Four lifting screws carry a pallet robot's load, and each needs a housing for its bearings above a chain sprocket. Datum: the screw's axis and the chassis pads' top. The pads have M8 threads at x = ±44, y = -22 and +6, and 6 mm dowels at x = ±44, y = -8. The bearing pair is 47 mm outside and 27.5 to 28 high, and its underside lies 11 mm up. Below it turn a 32 mm locknut and a 40 mm sprocket hub that reaches 4.4 mm above the pads. A separate cap holds the pair down with four M5 screws on a 59 mm circle. The screw pushes down with up to 7 kN and pulls up with 2 kN. The lift's nut comes down to 51 mm. Two cast bosses of the chassis stand beside the housing at x = ±18, y = 45; they are 19.9 mm across at the pads' top and rise 86 mm above it. 6,000 a year.

The housing is a bridge: its ends on the pads, bearings in the middle, the sprocket turning underneath. Ductile iron, sand cast, gives that shape with little machining. The underside is cut first, and everything else is cut in one set-up on it, so the bore stands square to the pads.

The 47 mm bore is 27.4 deep. Even the narrowest pair stands 0.1 mm proud, so the cap clamps the bearings and not the iron. Below, a 41.5 mm hole clears the sprocket hub and leaves a shoulder 2.75 mm wide: 7,000 N on 382 mm² is 18 MPa.

The foot is 105 x 48 and 12 thick. At the edge of the boss, 3,500 N on 8 mm bends it with about 24 MPa. Above the foot the boss is cut to 72 mm, which leaves the M8 heads 1.9 mm of room.

Beside the foot the boss as cast is 76.9 mm across at the pads. That would leave only 0.08 mm to the chassis's two bosses, less than sand casting can hold, and some housings wouldn't go down on their pads. So the 72 mm cut runs on down to the underside where y is over 25 mm; that leaves 2.5 mm.

The part in build123d (millimetres):

```python
"""Thrust housing. A bridge over the sprocket that seats two 7204 bearings. The pads' top is at z = 64."""

from math import cos, radians, sin, tan
from build123d import *

PAD = 64
HOUSING_HOLES, HOUSING_SHIFT, BEARING_Z, CAP_PCD = (88, 28), -8, 75, 59
CUT = Mode.SUBTRACT
SIDES = (-1, 1)


def polar(r, angle, centre=(0, 0)):
    return centre[0] + r * cos(radians(angle)), centre[1] + r * sin(radians(angle))


def bolt_circle(pcd, count, start=0, centre=(0, 0)):
    return [polar(pcd / 2, start + 360 * k / count, centre) for k in range(count)]


def corners(dx, dy, centre=(0, 0)):
    return [(centre[0] + i * dx / 2, centre[1] + j * dy / 2) for i in SIDES for j in SIDES]


def discs(d, points=((0, 0),)):
    with BuildSketch() as sketch:
        with Locations(*points):
            Circle(d / 2)
    return sketch.sketch


def rects(w, h, r=0, points=((0, 0),)):
    with BuildSketch() as sketch:
        with Locations(*points):
            RectangleRounded(w, h, r) if r else Rectangle(w, h)
    return sketch.sketch


def outline(points, r=0):
    with BuildSketch() as sketch:
        with BuildLine():
            turning = sum(a[0] * b[1] - a[1] * b[0] for a, b in zip(points, [*points[1:], points[0]]))
            Polyline(*(points if turning > 0 else points[::-1]), close=True)
        make_face()
        if r:
            fillet(sketch.vertices(), r)
    return sketch.sketch


def pad(sketch, start, end, taper=0, mode=Mode.ADD, on=Plane.XY):
    """Extrudes a sketch from one level of a plane to another; with taper it narrows on the way."""
    base, solids = on.offset(start), []
    way = base.z_dir * (1 if end > start else -1)
    for face in (base * sketch).faces():
        solid = Solid.extrude(face, way * abs(end - start))
        if taper:
            walls = [f for f in solid.faces() if abs(f.normal_at().dot(way)) < 0.5]
            solid = solid.draft(walls, Plane(base.origin, z_dir=way), taper)
        solids.append(solid)
    add(solids, mode=mode)


def holes(d, points, start, end, on=Plane.XY):
    pad(discs(d, points), start, end, mode=CUT, on=on)


def drilled(d, points, top, depth, on=Plane.XY, point=140):
    """Blind holes down from a level, each ending in the drill's point."""
    tip = depth + d / 2 / tan(radians(point / 2))
    bit = Solid.revolve((Plane.XZ * outline([(0, 0), (d / 2, 0), (d / 2, -depth), (0, -tip)])).face(), 360, Axis.Z)
    add([on * Pos(x, y, top) * bit for x, y in points], mode=CUT)


PITCH = {3: 0.5, 4: 0.7, 5: 0.8, 6: 1, 8: 1.25, 10: 1.5}
TAP_DRILL = {3: 2.5, 4: 3.3, 5: 4.2, 6: 5, 8: 6.8, 10: 8.5}
CLEAR = {3: 3.4, 4: 4.5, 5: 5.5, 6: 6.6, 8: 9, 10: 11}


def tapped(m, points, top, depth, on=Plane.XY):
    """Blind threads, drilled three pitches deeper."""
    drilled(TAP_DRILL[m], points, top, depth + 3 * PITCH[m], on)
    holes(m, points, top, top - depth, on)


FLANGE_HOLES = corners(*HOUSING_HOLES, (0, HOUSING_SHIFT))
DOWEL_HOLES = [(end * HOUSING_HOLES[0] / 2, HOUSING_SHIFT) for end in SIDES]
BEARING_D = 47
BEARING_W = 28
CAP_GAP = 0.6
BEARING_TOP = BEARING_Z + BEARING_W
HOUSING_FLANGE, HOUSING_TOP = PAD + 12, BEARING_TOP - CAP_GAP
CAP_SCREWS = bolt_circle(CAP_PCD, 4, 45)
HOUSING_BOSS, HOUSING_FOOT = 72, (HOUSING_HOLES[0] + 17, HOUSING_HOLES[1] + 20)
SHAFT_HOLE = 41.5


def thrust_housing_casting(stock=0):
    with BuildPart() as part:
        pad(rects(*HOUSING_FOOT, 8, [(0, HOUSING_SHIFT)]), PAD - 3, HOUSING_FLANGE + stock, 2)
        pad(discs(HOUSING_BOSS + 5), PAD - 3, HOUSING_TOP + stock, 1.2)
        pad(discs(32), PAD - 3, HOUSING_TOP + stock, -2, CUT)
    return part.part


with BuildPart() as part:
    add(thrust_housing_casting())
    split(bisect_by=Plane.XY.offset(PAD))
    pad(discs(90) - discs(HOUSING_BOSS), HOUSING_FLANGE, HOUSING_TOP, mode=CUT)
    pad(rects(90, 20, 0, [(0, 35)]) - discs(HOUSING_BOSS), PAD, HOUSING_FLANGE, mode=CUT)  # room for the chassis's two bosses
    holes(BEARING_D, [(0, 0)], BEARING_Z, HOUSING_TOP)
    holes(SHAFT_HOLE, [(0, 0)], PAD, BEARING_Z)
    holes(CLEAR[8], FLANGE_HOLES, PAD, HOUSING_FLANGE)
    holes(6.02, DOWEL_HOLES, PAD, HOUSING_FLANGE)
    tapped(5, CAP_SCREWS, HOUSING_TOP, 10)

result = part.part
```
